Twelve teeth of a motor stator, 30° apart, each carry a coil that is wound on its own former and pushed on from outside. Design the former; 120,000 are needed a year.

Datum: root of the tooth, 23.7 mm from the motor's axis; z outwards along the tooth, y along the stack to the rear, zero at its middle.

- Tooth: 5.7 mm wide, stack 46 mm long, give or take half a 0.5 mm sheet
- A yoke ring slides over from the rear after fitting; its inner flats lie at z = 10
- Coil: 38 turns of wire 0.79 mm over its enamel, 200 V class
- A film 0.2 mm thick is later folded round each side of the coil and must fit between the coils
- Two 1 mm pins pointing to the rear at x = ±2.8, z = -0.35, for the wire ends; a circuit board rests at y = 29.5
- Behind the stack, a rotor ring of 21 mm radius turns inside
- Winding about 125 °C, then resin impregnation

Slot room is what this part spends, so walls are only about 0.8 mm. PBT with glass fibre, grade V0, fills such walls and stands the winding's heat.

The space between the flanges is 8.05 mm high and takes ten turns of 0.79 mm wire side by side. Both flanges end short of the slot's middle, so the films of two neighbours fit between them.

The window has play over the tooth, because stack and moulding both vary. Four small crush ribs take it up across the tooth, each biting 0.03 mm at its outer end.

A raised strip on the outer flange reaches z = 9.9, just under the yoke. Its ends are ramps 2 mm long, so the yoke rides up instead of catching. The folded film lies on either side of the strip.

A block at the rear holds both pins in holes 2.5 mm deep, and stays 1.2 mm clear of the rotor ring. A 1 mm groove in the inner flange lets the start lead out past the later turns. The outer flange ends at y = 29.5 and carries the board.

CAD program (FreeCAD, mm):

```python
"""Bobbin. z runs out along the tooth, y along the stack to the rear."""

import math
import FreeCAD as App
import Part
from FreeCAD import Vector

SHEET = 0.5
SHEETS = 92
TEETH = 12
STACK, HALF_SLOT = SHEET * SHEETS, 180 / TEETH
TOOTH_W = 5.7
TOOTH_ROOT = 23.7
YOKE_IN = 33.7
BOBBIN_PLAY, STACK_PLAY, CRUSH = 0.15, 0.5, 0.03  # over a moulding's tolerance, and over half a sheet either way; four ribs grip the tooth
BOBBIN_H, BOBBIN_WALL, BOBBIN_DRAFT = YOKE_IN - TOOTH_ROOT - 0.1, 0.8, 0.6
INNER_END, OUTER_END, BARREL_END = (STACK / 2 + beyond for beyond in (4.4, 6.5, 1.55))
FILM_T = 0.2
FILM_PLAY = 0.05
INNER_FLAP_X, OUTER_FLAP_X, FLAP_PLAY = 4.3, 5.5, 0.2  # the flaps lap both flanges: 2.8 or more of creepage from wire to iron
FLANGE_TOP = BOBBIN_H - FILM_T - FILM_PLAY
BLOCK_H, BLOCK_START, START_GROOVE = 1.5, STACK / 2 + 1, 1  # the terminal block, and the groove for the start lead
COIL_PIN_D = 1
COIL_PIN_IN = 2.5
COIL_PIN_X = 2.8
COIL_PIN_Z = (BOBBIN_WALL - BLOCK_H) / 2


def lean(height, angle):
    return height * math.tan(math.radians(angle))


def outline(points):
    """A closed polygon."""
    return Part.Face(Part.makePolygon(points + points[:1]))


def flange(section, end):
    """A cross section (x, z) of the bobbin, drawn out to both ends, with rounded corners."""
    solid = outline([Vector(x, -end, z) for x, z in section]).extrude(Vector(0, 2 * end, 0))
    return solid.makeFillet(1.5, [e for e in solid.Edges if abs(e.tangentAt(e.FirstParameter).z) > 0.9])


def slot_half(height, clear=3 * FILM_PLAY + FILM_T):
    """From a tooth's middle to a line that stands clear of the slot's middle, at a height above the root; unless given, just inside the film."""
    return lean(TOOTH_ROOT + height, HALF_SLOT) - clear / math.cos(math.radians(HALF_SLOT))


def bobbin_barrel():
    width = TOOTH_W + 2 * (BOBBIN_WALL + BOBBIN_PLAY)
    box = Part.makeBox(width, 2 * BARREL_END, FLANGE_TOP, Vector(-width / 2, -BARREL_END, 0))
    return box.makeFillet(1.6, [e for e in box.Edges if e.BoundBox.ZLength > FLANGE_TOP / 2])


def rectangle(width, length, z):
    x, y = width / 2, length / 2
    return Part.makePolygon([Vector(-x, -y, z), Vector(x, -y, z), Vector(x, y, z), Vector(-x, y, z), Vector(-x, -y, z)])


def pin_places(y):
    """Both coil pins in their bobbin's frame."""
    return [Vector(x, y, COIL_PIN_Z) for x in (-COIL_PIN_X, COIL_PIN_X)]


under = FLANGE_TOP - BOBBIN_WALL
foot, inner, outer = slot_half(0), slot_half(BOBBIN_WALL), slot_half(under)
crown, rib = lean(outer, BOBBIN_DRAFT), 0.45

inner_flange = flange([(-foot, 0), (foot, 0), (inner, BOBBIN_WALL), (0, BOBBIN_WALL + crown), (-inner, BOBBIN_WALL)], INNER_END)
outer_flange = flange([(-outer, FLANGE_TOP), (outer, FLANGE_TOP), (outer, under), (0, under - crown), (-outer, under)], OUTER_END)

# a raised strip between the film's flaps takes the yoke, which rides up its ramps
strip_x = OUTER_FLAP_X - FLAP_PLAY
strip = outline([
    Vector(-strip_x, -OUTER_END, FLANGE_TOP),
    Vector(-strip_x, OUTER_END, FLANGE_TOP),
    Vector(-strip_x, OUTER_END - 2, BOBBIN_H),
    Vector(-strip_x, 2 - OUTER_END, BOBBIN_H),
]).extrude(Vector(2 * strip_x, 0, 0))
bobbin = bobbin_barrel().multiFuse([inner_flange, outer_flange, strip]).removeSplitter()

flare = 2 * lean(BOBBIN_H, BOBBIN_DRAFT)
tooth_w, tooth_l = TOOTH_W + BOBBIN_PLAY, STACK + STACK_PLAY
bobbin = bobbin.cut(Part.makeLoft([
    rectangle(tooth_w + flare, tooth_l + flare, 0),
    rectangle(tooth_w, tooth_l, BOBBIN_H),
], True, True))

rib_x, rib_y = TOOTH_W / 2 + rib - CRUSH, STACK / 3
ribs = [Part.makeCone(rib - flare / 2, rib, BOBBIN_H, Vector(x, y, 0)) for x in (-rib_x, rib_x) for y in (-rib_y, rib_y)]

# the terminal block
block_x = INNER_FLAP_X - FLAP_PLAY
block = Part.makeBox(2 * block_x, INNER_END - BLOCK_START, BLOCK_H, Vector(-block_x, BLOCK_START, -BLOCK_H))
bobbin = bobbin.multiFuse(ribs + [block]).removeSplitter()

groove = Part.makeBox(START_GROOVE, OUTER_END, 2 * BOBBIN_WALL, Vector(-START_GROOVE / 2, BARREL_END, 0))
bobbin = bobbin.cut(groove)
for place in pin_places(INNER_END):
    bobbin = bobbin.cut(Part.makeCylinder(COIL_PIN_D / 2, COIL_PIN_IN, place, Vector(0, -1, 0)))

result = bobbin.removeSplitter()
Part.show(result)
```
